- An overhead camera follows a small robot's head by this mark.
- The camera looks for a round orange spot at least 6 mm across, against black.
- It sits on the flat top of the head's hood, 36 mm wide and 38 mm long with 2 mm rounded edges front and rear.
- No load beyond handling; dry, indoors, under laboratory lights.
- Three a year, and it should be easy to add to the finished head.

The camera needs only a clean orange circle, so the part is a plain disc. I make it 7.5 mm across, a quarter over the smallest spot that the camera accepts, and it takes little of the hood's flat top.

Orange acrylic sheet has its colour all through, so scratches from handling don't turn it black as they might a painted dot. The disc is laser cut from 1.5 mm sheet, which is thick enough to pick up and place by hand. It has no holes: glue on its flat underside is enough for a part that carries no load.

The model, in FreeCAD:

```python
"""Marker."""

import FreeCAD as App
import Part
from FreeCAD import Vector

MARKER_D = 7.5
MARKER_THICK = 1.5

marker = Part.makeCylinder(MARKER_D / 2, MARKER_THICK)

result = marker
Part.show(result)
```
